- Design the fixed axle on which the rotating grip of a valve handwheel turns.
- Datum: the wheel's top face, 24 mm from the wheel's axis. Flush with it sits a brass bush 10 mm across, tapped M5 x 0.8, 10.2 mm deep.
- Grip: 34.5 mm high, standing on the datum. Its bore is 8.3 mm at the foot and 8.9 mm at a step 31.6 mm up; above the step is a recess of 11.6 mm, open at the top. The grip must turn freely and must not come off.
- Load: up to 200 N sideways, taken 27 mm above the datum.
- It is fitted from above, through the grip, with a screwdriver.
- Room air, about 130 °C during bakes.
- 800 a year.

Bending where the post enters the wheel decides the material. The 8 mm shank ends in a shoulder that is tightened onto the bush, so a sideways push tilts it about the shoulder's edge. The neck behind the thread, 3.9 mm across, then sees a pull of 200 × 27/4 = 1,350 N, or 1,350/11.9 = 113 MPa. Bending comes on top; I estimate about 295 MPa in all, still to be tested. Aged 17-4PH has the strength for that.

The neck is 1.5 mm long and lets the shoulder seat fully. The M5 thread ends 7.5 mm down, clear of the bush's floor, and is secured with thread locker.

The shank is 32 mm long, 0.4 mm more than the grip's step, so the grip stays free. The 11 mm head overlaps that step and stands 2 mm above the grip, with a slot 1.5 mm wide and 2 mm deep. The post is turned in one piece, then slotted.

CAD program (CadQuery, mm):

```python
"""Grip post."""

import cadquery as cq

POST_D, POST_L, POST_HEAD_D, POST_HEAD_H = 8, 32, 11, 4.5
POST_M, POST_TIP, POST_NECK_D, POST_NECK_L = 5, 7.5, 3.9, 1.5
POST_SLOT_W, POST_SLOT_DEEP = 1.5, 2

POST_SECTION = [
    (0, -POST_TIP), (POST_M / 2 - 0.5, -POST_TIP), (POST_M / 2, -POST_TIP + 0.5),  # thread
    (POST_M / 2, -POST_NECK_L), (POST_NECK_D / 2, -POST_NECK_L), (POST_NECK_D / 2, 0),
    (POST_D / 2, 0), (POST_D / 2, POST_L), (POST_HEAD_D / 2, POST_L),
    (POST_HEAD_D / 2, POST_L + POST_HEAD_H - 1), (POST_HEAD_D / 2 - 1, POST_L + POST_HEAD_H),
    (0, POST_L + POST_HEAD_H),
]

post = (
    cq.Workplane("XZ")
    .polyline(POST_SECTION)
    .close()
    .revolve(360, (0, 0), (0, 1))
    .faces(">Z")
    .workplane(origin=(0, 0, 0))
    .rect(2 * POST_HEAD_D, POST_SLOT_W)
    .cutBlind(-POST_SLOT_DEEP)
)

result = post
```
